Four of these reach from a robot's axle beam to its kingpins, one above and one below at each end. Datum: kingpin axis; x outboard, y rearward.

- Beam: 40 mm high, ends at x = −75. Its vertical 9 mm holes are at x = −88, −110 and −132; its 6 mm dowel holes at (−82, −11) and (−140, 11).
- Kingpin: 12 mm, close fit, held above and below.
- Wheel's middle: x = 80. Worst loads there: 930 N upward, or 727 N rearward. Side forces on the tyre add a pull of up to 3.8 kN along the part.
- At 33° of steering the knuckle must meet a stop, 10 mm in diameter, under the upper arm at (−43, 14.3).
- One shape should serve all four places.
- Outdoor use; 240 a year.

Upward load bends the arm the weak way. If one arm took all 930 N, it would see 70 N m at the beam's end, where it is 38 mm wide. In 8 mm S235 that is 172 MPa; in 6 mm it would be 306 MPa, beyond yield. The pull adds only 3,800/(38 × 8) = 12.5 MPa. So it is 8 mm plate, laser cut.

Rearward load bends it edgewise, where it is strong. The knuckle turns on the kingpin, so the tie rod takes the turning moment and the arms only the force: 727 N × 82 mm, shared by two arms, gives about 21 MPa at the dowel hole nearest the wheel. On the lock stop the upper arm takes the turning moment too, but even 727 N × 162 mm on that arm alone would give only 84 MPa there.

Bolts clamp in clearance holes, so they can't keep the kingpin bores in line. Two dowels do that, in holes finished through beam and arms together. The 12 mm bore is reamed.

An M6 thread at (−43, 14.3) takes a cap screw whose 10 mm head is the stop. The lower arms have that hole too and leave it empty, which keeps a single drawing.

The model, in FreeCAD:

```python
"""Kingpin arm."""

import math
import FreeCAD as App
import Part
from FreeCAD import Vector

CLEAR = {3: 3.4, 4: 4.5, 5: 5.5, 6: 6.6, 8: 9, 10: 10.5}  # clearance holes
PLATE = 8
KINGPIN_X = 220
PIN_D = 12
ARM_BOLT_X = (88, 110, 132)
DOWELS = ((80, 11), (138, -11))
DOWEL_D = 6
KNUCKLE_W = 34
BALL_AT = (-23, 73)
KNUCKLE_FLANK = ((BALL_AT[0] - 15, BALL_AT[1] + 8), (-17, KNUCKLE_W / 2))  # the inner edge of the knuckle's own arm, which the tie rod turns
LOCK_ANGLE, LOCK_REACH, LOCK_HEAD = 33, 21, 10  # at this wheel angle the flank meets a screw's head, so far from its root


def outline(points):
    """A face through (x, y) corners; the third number rounds the corner."""
    corners = [Vector(x, y, 0) for x, y, r in points]
    arcs = []
    for i, (x, y, r) in enumerate(points):
        p = corners[i]
        back = (corners[i - 1] - p).normalize()
        ahead = (corners[(i + 1) % len(corners)] - p).normalize()
        half = back.getAngle(ahead) / 2
        reach = r / math.tan(half)
        middle = p + (back + ahead).normalize() * (r / math.sin(half) - r)
        arcs.append((p + back * reach, middle, p + ahead * reach))
    edges = []
    for i, (start, middle, end) in enumerate(arcs):
        edges.append(Part.Arc(start, middle, end).toShape())
        edges.append(Part.makeLine(end, arcs[(i + 1) % len(arcs)][0]))
    return Part.Face(Part.Wire(edges))


def holes(points, d):
    return [Part.makeCylinder(d / 2, PLATE + 2, Vector(x, y, -1)) for x, y in points]


def lock_stop():
    """Where the lock stop stands, from the left kingpin."""
    tip, root = (Vector(x, y, 0) for x, y in KNUCKLE_FLANK)
    along = (tip - root).normalize()
    across = App.Rotation(Vector(0, 0, 1), 90).multVec(along)
    stop = root + along * LOCK_REACH + across * (LOCK_HEAD / 2)
    stop = App.Rotation(Vector(0, 0, 1), LOCK_ANGLE).multVec(stop)
    return round(stop.x, 1), round(stop.y, 1)


def make_kingpin_arm():
    inner = ARM_BOLT_X[0] - KINGPIN_X - 14
    arm = outline([(inner, -19, 5), (-70, -19, 40), (-30, -24, 40), (18, -15, 13), (18, 15, 13), (-30, 24, 40), (-70, 19, 40), (inner, 19, 5)]).extrude(Vector(0, 0, PLATE))
    cuts = holes([(x - KINGPIN_X, 0) for x in ARM_BOLT_X], CLEAR[8])
    cuts += holes([(x - KINGPIN_X, y) for x, y in DOWELS], DOWEL_D + 0.02)
    cuts += holes([lock_stop()], 6)
    cuts += holes([(0, 0)], PIN_D)
    return arm.cut(cuts)


result = make_kingpin_arm()
Part.show(result)
```
